- Middle body of a pan-tilt camera head. Datum: lower edge, on the pan axis; x along the tilt axis, y to the rear.
- Tilt axis at y = 70, z = 62. Bearing carriers seat at x = ±75: 46 mm spigots, four M4 on a 58 circle.
- Worm bracket seats inside at x = 69, with M4 screws from outside at y = 18.25, z = 48 and 76.
- Two 8 mm stop pins in the −x wall at (y, z) = (41.5, 29.8) and (83.6, 102.8); up to 186 N each from the drive, which slips at 8 N m, and about 1 kN from a hand that forces a pod past its end.
- Inside: an 83 mm gear wheel on the tilt axis, a board out to y = −68, cables up to z = 125.
- Screwed, gasketed plates close top and bottom; the head is wired through the top.
- Camera pods swing beyond x = ±112. IP65, furnace dust. 50 a year.

Two bearings 150 mm apart must share an axis, so the body is one piece of 6061-T6 and both 46 mm holes are bored in line. A welded sheet box would need the same boring after it had warped.

It is milled right through, 150 x 200 x 144 mm, open at top and bottom. The inside corners have 10.5 mm radii for a long cutter.

Front and rear walls are 3 mm. From y = 6 rearward the sides are 6 mm, since bearings, worm bracket and stop pins all load them there; M4 threads get the full 6 mm. A hand's 300 N on a pod, 0.14 m from the axis, is 42 N m, or 980 N on a stop pin at 43 mm. Acting 4.5 mm inside the wall, it presses the pin's hole with up to 175 MPa; 6061-T6 yields at about 275.

Four corner bosses, 12 mm across, take M4 threads 12 deep from each end, so lid and floor use the same pattern. The vertical edges are bevelled. A small threaded port in the −x wall admits air for a leak test and is then plugged.

CAD program (build123d, mm):

```python
"""Head housing. Milled hollow, with a boss in each corner for the screws of lid and floor."""

import math
from build123d import *

PRESS = 0.02
RING_PCD = 58
TOP_Z = 555
SHELL_WALL = 3
BRIDGE_Z = TOP_Z - SHELL_WALL
TILT_Y = 70
TILT_Z = 801
TILT_RANGE = (-30, 90)
PEDESTAL_H = 133
BASE_T = 10
PEDESTAL_Z = BRIDGE_Z + BASE_T
NECK_Z = PEDESTAL_Z + PEDESTAL_H
BOSS_T = 8
HUB_L = 29
HEAD_Z, HEAD_PLATE, HEAD_L = NECK_Z + BOSS_T + HUB_L, 6, 144
HEAD_X, HEAD_FRONT, HEAD_BACK, HEAD_BEVEL, TEST_PORT = 75, -75, 125, (30, 15), (20, 818)
HEAD_WALL = 3
SIDE_WALL = 6
SCREW_PORT = 6
PORT_THREAD = 12
ROOM_R = 10.5
HEAD_PAD_Y = 6
SEAM_SHIM = (4.1, 8, 1)
SEAM = SEAM_SHIM[2]
HOUSING_FOOT = HEAD_Z + HEAD_PLATE + SEAM
FINGER = (48, 12)
TILT_STOP_R = 43
TILT_PIN = (8, 14)
OVERRUN = 5
HEAD_PORTS = [(s * x, y) for x, y in ((55, -55), (48, 118)) for s in (-1, 1)]
BARREL_D = 46
MODULE = 1
TEETH = 80
WORM_D = 23.5
WORM_Y = (MODULE * TEETH + WORM_D) / 2
SEAT_SCREWS = (14, WORM_Y)
PITCH = {3: 0.5, 4: 0.7, 5: 0.8, 6: 1, 8: 1.25}
CLEARANCE = {3: 3.4, 4: 4.5, 5: 5.5, 6: 6.6, 8: 9}
X = Vector(1, 0, 0)
Z = Vector(0, 0, 1)
DOWN = (Align.CENTER, Align.CENTER, Align.MAX)
SIDES = (-1, 1)


def polar(radius, degrees):
    return radius * math.cos(math.radians(degrees)), radius * math.sin(math.radians(degrees))


def at(points, z):
    return [(x, y, z) for x, y in points]


def circle_of(count, diameter, z, start=45):
    return at([polar(diameter / 2, start + 360 * k / count) for k in range(count)], z)


def facing(points, way):
    return [Location(Plane(p, z_dir=way)) for p in points]


def outline(plane, points):
    """A polygon; a third number rounds that corner."""
    with BuildSketch(plane) as sketch:
        Polygon(*(p[:2] for p in points), align=None)
        for x, y, *radius in points:
            if radius:
                fillet(sketch.vertices().sort_by_distance((x, y, 0))[0], radius[0])
    return sketch.sketch


def drill(points, way, diameter, depth):
    """Holes into a face that looks toward way."""
    with Locations(facing(points, way)):
        Cylinder(diameter / 2, depth, align=DOWN, mode=Mode.SUBTRACT)


def tap(points, way, size, depth):
    """Blind threads, drilled three pitches deeper."""
    drill(points, way, size, depth)
    drill(points, way, size - PITCH[size], depth + 3 * PITCH[size])


def lead_in(point, way, diameter, size=0.5):
    with Locations(facing([point], way)):
        Cone(diameter / 2 - size / 2, diameter / 2 + size, 1.5 * size, align=DOWN, mode=Mode.SUBTRACT)


SEAT_HOLES = [(s * SEAT_SCREWS[0], SEAT_SCREWS[1]) for s in SIDES]
TILT_STOPS = [polar(TILT_STOP_R, 180 - end - s * (OVERRUN + math.degrees(math.asin((FINGER[1] + TILT_PIN[0]) / 2 / TILT_STOP_R)))) for s, end in zip(SIDES, TILT_RANGE)]


def head_outline(plane, side=0, wall=0):
    """The eight-sided plan of the head, so far inside its sides and its other walls."""
    x, front, back = HEAD_X - side, HEAD_FRONT + wall, HEAD_BACK - wall
    a, b = (bevel - side + 0.41 * wall for bevel in HEAD_BEVEL)
    half = [(x - a, front, 4), (x, front + a, 4), (x, back - b, 4), (x - b, back, 4)]
    return outline(plane, half + [(-x, y, r) for x, y, r in half[::-1]])


def milled_room(inside, pads, ports):
    """The room within the walls, less the pads that thicken the sides and the bosses of the screws, as a long cutter leaves it."""
    with BuildSketch() as room:
        add(inside)
        for x, y in pads:
            with Locations((sum(x) / 2, sum(y) / 2)):
                Rectangle(abs(x[1] - x[0]), y[1] - y[0], mode=Mode.SUBTRACT)
        with Locations(ports):
            Circle(SCREW_PORT, mode=Mode.SUBTRACT)
        offset(amount=-ROOM_R)
        offset(amount=ROOM_R)
    return room.sketch


axis, pads = TILT_Z - HOUSING_FOOT, [((s * (HEAD_X - SIDE_WALL), s * HEAD_X), (HEAD_PAD_Y, HEAD_BACK)) for s in SIDES]
with BuildPart() as housing:
    extrude(head_outline(Plane.XY), HEAD_L)
    extrude(milled_room(head_outline(Plane.XY, HEAD_WALL, HEAD_WALL), pads, HEAD_PORTS), HEAD_L, dir=Z, mode=Mode.SUBTRACT)
    for z, way in ((0, -Z), (HEAD_L, Z)):
        tap(at(HEAD_PORTS, z), way, 4, PORT_THREAD)
    for s in SIDES:
        drill([(s * HEAD_X, TILT_Y, axis)], X * s, BARREL_D, SIDE_WALL)
        lead_in((s * HEAD_X, TILT_Y, axis), X * s, BARREL_D)
        drill([(s * HEAD_X, TILT_Y + y, axis + z) for y, z, _ in circle_of(4, RING_PCD, 0)], X * s, 4, SIDE_WALL)
    drill([(HEAD_X, TILT_Y - y, axis + z) for z, y in SEAT_HOLES], X, CLEARANCE[4], SIDE_WALL)
    drill([(-HEAD_X, TEST_PORT[0], TEST_PORT[1] - HOUSING_FOOT)], -X, 4, SIDE_WALL)  # for the leak test; a screw plugs it
    drill([(-HEAD_X, TILT_Y + y, axis + z) for y, z in TILT_STOPS], -X, TILT_PIN[0] - PRESS, SIDE_WALL)

result = housing.part
```
